Each of a robot's three belt drives has an intermediate shaft that overhangs from one side of a 6 mm plate. This part carries the shaft's bearings on the plate's other side, and moves 1 mm either way along the plate to tension a belt.

Datum: the plate face it sits on. Two 6900 bearings (10 × 22 × 6 mm) lie 0 to 6 and 20 to 26 mm behind it, with a spacer between their outer rings. The shaft passes the plate through a slot 16 mm wide. Beyond the plate one belt pulls 286 N at 16 mm from the datum, and another 84 N at 35.5 mm.

Behind the plate there is 31 mm of depth, with 28 mm of radius near the plate and 20 mm at the far end. Tension is set with the shaft's outer wheel fitted; that wheel has four 10 mm holes on a 16 mm radius. The nearer belt's spans leave toward one side. 4,500 a year, dry room.

Both belts pull outside the bearings. If they pull the same way, the front bearing takes (286 × 39 + 84 × 58.5) / 20 = 803 N. It therefore sits right at the plate.

The part is turned from 6061 bar. A 28 mm body leaves 3 mm round the bearings, and a 2 mm lip with a 19 mm bore stops the rear one. The front end is open. The plate's slot is narrower than the bearing, so the plate itself keeps the bearings in.

The flange is 42 mm across and 6 mm thick. It has four M3 threads on a 17 mm radius, at 80° and 150° to either side of the belt's direction. There the screws lie beside the belt, and a key reaches them through the wheel's holes.

The bearing seat and the flange face are cut in one chucking, so the shaft stands square to the plate.

The part in CadQuery (millimetres):

```python
"""Cartridge."""

import math
import cadquery as cq


def polar(radius, angle, about=(0, 0)):
    return (about[0] + radius * math.cos(math.radians(angle)), about[1] + radius * math.sin(math.radians(angle)))


BEARINGS = {684: (4, 9, 4), 695: (5, 13, 4), 688: (8, 16, 5), 6900: (10, 22, 6), 6801: (12, 21, 5), 6803: (17, 26, 5), 6005: (25, 47, 12)}
LEAD = 0.3
SNUG = 0.01
PLATE_IN = 31
CARTRIDGE_SCREWS = [polar(17, angle) for angle in (150, -150, 80, -80)]  # angles from the nearer belt's direction: all four lie beside that belt, and the outer wheel is turned to bring a hole over each
CARTRIDGE_D = 42
CARTRIDGE_BODY = 28
CARTRIDGE_LIP = 19
CARTRIDGE_BEARINGS = (5, 25)


def make_cartridge():
    """Holds the intermediate shaft's two bearings and slides on the plate, whose face lies at z = 31; the belts lie beyond it, toward +z."""
    low = CARTRIDGE_BEARINGS[0] - 2
    flange = PLATE_IN - 6
    body_r, flange_r, lip_r = CARTRIDGE_BODY / 2, CARTRIDGE_D / 2, CARTRIDGE_LIP / 2
    seat_r = (BEARINGS[6900][1] - SNUG) / 2
    section = [
        # outside, upward
        (body_r - LEAD, low),
        (body_r, low + LEAD),
        (body_r, flange),
        (flange_r - LEAD, flange),
        (flange_r, flange + LEAD),
        (flange_r, PLATE_IN - LEAD),
        (flange_r - LEAD, PLATE_IN),
        # stepped bore, downward
        (seat_r + LEAD, PLATE_IN),
        (seat_r, PLATE_IN - LEAD),
        (seat_r, CARTRIDGE_BEARINGS[0]),
        (lip_r, CARTRIDGE_BEARINGS[0]),
        (lip_r, low + LEAD),
        (lip_r + LEAD, low),
    ]
    return (
        cq.Workplane("XZ")
        .polyline(section)
        .close()
        .revolve(360, (0, 0), (0, 1))
        .copyWorkplane(cq.Workplane("XY", origin=(0, 0, PLATE_IN)))
        .pushPoints(CARTRIDGE_SCREWS)
        .hole(3, PLATE_IN - flange)
    )


result = make_cartridge()
```
